The mesh between a pinion and its rack is set by sliding the gearbox's 20 mm thick base plate across a steel deck. An M10 x 50 hexagon screw, 16 mm across flats, draws the plate toward the rack. It enters a blind thread in the plate's edge, 11 mm above the deck. Design the fixed abutment for the screw's head. Its near face stands 20 mm from the plate's edge, and an M10 nut in that gap locks the setting. The teeth push the plate away from the rack with about 600 N. One goes into each machine, 100 a year.

The screw must turn freely in the abutment and thread only into the base plate; with threads in both, it would not draw. So the hole is a plain 11 mm clearance hole, 11 mm above the deck. At that height the corners of the 16 mm head clear the deck by 1.8 mm.

The lug is sawn from 15 mm thick S235 flat bar, 40 mm wide and 25 mm high, and welded to the deck along its two 15 mm ends only. A fillet along the 40 mm faces would foul the head on one side and the lock nut on the other. Its 15 mm and the 20 mm gap leave 15 mm of screw in the plate. The lock nut takes 8.4 mm of the gap, and the rest is free for setting. The load bends the foot with 600 N x 11 mm, which is only about 4 MPa. In the two end welds, with a throat of 3 mm, it makes about 30 MPa, which is still low. Above the hole 8.5 mm of steel remains. It is drilled and tumbled before welding.

CAD program (build123d, mm):

```python
"""Draw lug. Its screw draws the traverse's pinion toward the rack."""

import math
from build123d import *

X, Y, Z = Vector(1, 0, 0), Vector(0, 1, 0), Vector(0, 0, 1)
AXES = {"X": X, "Y": Y, "Z": Z}
PLANES = {"X": Plane.YZ, "Y": Plane.ZX, "Z": Plane.XY}  # a section's coordinates: (y, z), (z, x), (x, y)
CUT = Mode.SUBTRACT
CLEARANCE = {3: 3.4, 4: 4.5, 5: 5.5, 6: 6.6, 8: 9, 10: 11, 12: 13.5, 16: 17.5}
MESH_LUG = (40, 15, 25)
MESH_SCREW_Z = 11


def middle(span):
    return sum(span) / 2


def extent(span):
    return span[1] - span[0]


def both(size):
    return -size / 2, size / 2


def block(x, y, z, mode=Mode.ADD):
    """A block between three pairs of faces."""
    with Locations((middle(x), middle(y), middle(z))):
        Box(abs(extent(x)), abs(extent(y)), abs(extent(z)), mode=mode)


def prism(axis, sketch, span, mode=Mode.ADD):
    extrude(PLANES[axis].offset(span[0]) * sketch, amount=abs(extent(span)), dir=AXES[axis] * math.copysign(1, extent(span)), mode=mode)


def rod(axis, d, span, centres=((0, 0),), mode=Mode.ADD):
    with BuildSketch() as face:
        with Locations(*centres):
            Circle(d / 2)
    prism(axis, face.sketch, span, mode)


hole = CLEARANCE[10]

with BuildPart() as lug:
    block(both(MESH_LUG[0]), (0, MESH_LUG[1]), (0, MESH_LUG[2]))
    rod("Y", hole, (0, MESH_LUG[1]), [(MESH_SCREW_Z, 0)], CUT)

result = lug.part
```
